This part ties together the sliding half of an adjustable crank and carries the crank pin. The crank turns slowly and lifts a carriage through a link.

Take the pin's axis as the datum. Two end plates, 50 wide and 10 thick, have their middles 17.5 above and 105 below it. Each offers two M5 threads, 8 either side of centre. A brass block slides between them, 1 mm behind the plane where this part sits.

The pin is an M10 x 30 bolt. It passes 18 mm of rod end and washers before it reaches this part. The link is a 16 mm tube, whose centre runs 11 off the outer face, and it sweeps right round. Its pull is 250 N at worst and turns through every direction. A scale 10 wide is to be glued along one long edge. Quantity: 40 a year.

Flat bar of 50 x 12 aluminium 6061-T6 already has the end plates' width, so the part is only sawn to 138.5, drilled and tapped, then anodised. It runs 3 past each end plate.

The 12 thickness comes from the pin: 30 - 18 leaves 12 of bolt, which fills the thread and ends flush, clear of the sliding block. The same thickness gives the scale an edge to sit on.

The link's tube passes only 11 - 8 = 3 from the outer face. Proud M5 heads would foul it, so the four screws lie in counterbores 5.5 deep.

Strength is no issue. The link pulls 17 from the middle of the bar: 250 x 17 = 4.3 N m, on 960 mm³ beside the pin's hole, or 4.4 MPa. The pin's thread sees a load that keeps turning, so it needs thread locker.

The part in CadQuery (millimetres):

```python
"""Cam base."""

import cadquery as cq

PLATE = 12
STROKE = 175
CAM_W = 50
BLOCK_T = 25
END_T = 10
CAM_TOP, CAM_FOOT, CAM_BASE_Y = BLOCK_T / 2 + END_T, -(STROKE + BLOCK_T) / 2 - END_T, 13
CAM_ENDS = (CAM_TOP - END_T / 2, CAM_FOOT + END_T / 2)
CAM_BASE_SCREWS = (-8, 8)

# M5 screws, counterbored from the outer face
result = (
    cq.Workplane("XY", origin=(0, CAM_BASE_Y, CAM_FOOT - 3))
    .box(CAM_W, PLATE, CAM_TOP - CAM_FOOT + 6, centered=(True, False, False))
    .copyWorkplane(cq.Workplane("ZX", origin=(0, CAM_BASE_Y + PLATE, 0)))
    .pushPoints([(z, x) for z in CAM_ENDS for x in CAM_BASE_SCREWS])
    .cboreHole(5.5, 10, 5.5)
    .pushPoints([(0, 0)])
    .hole(10)
)
```
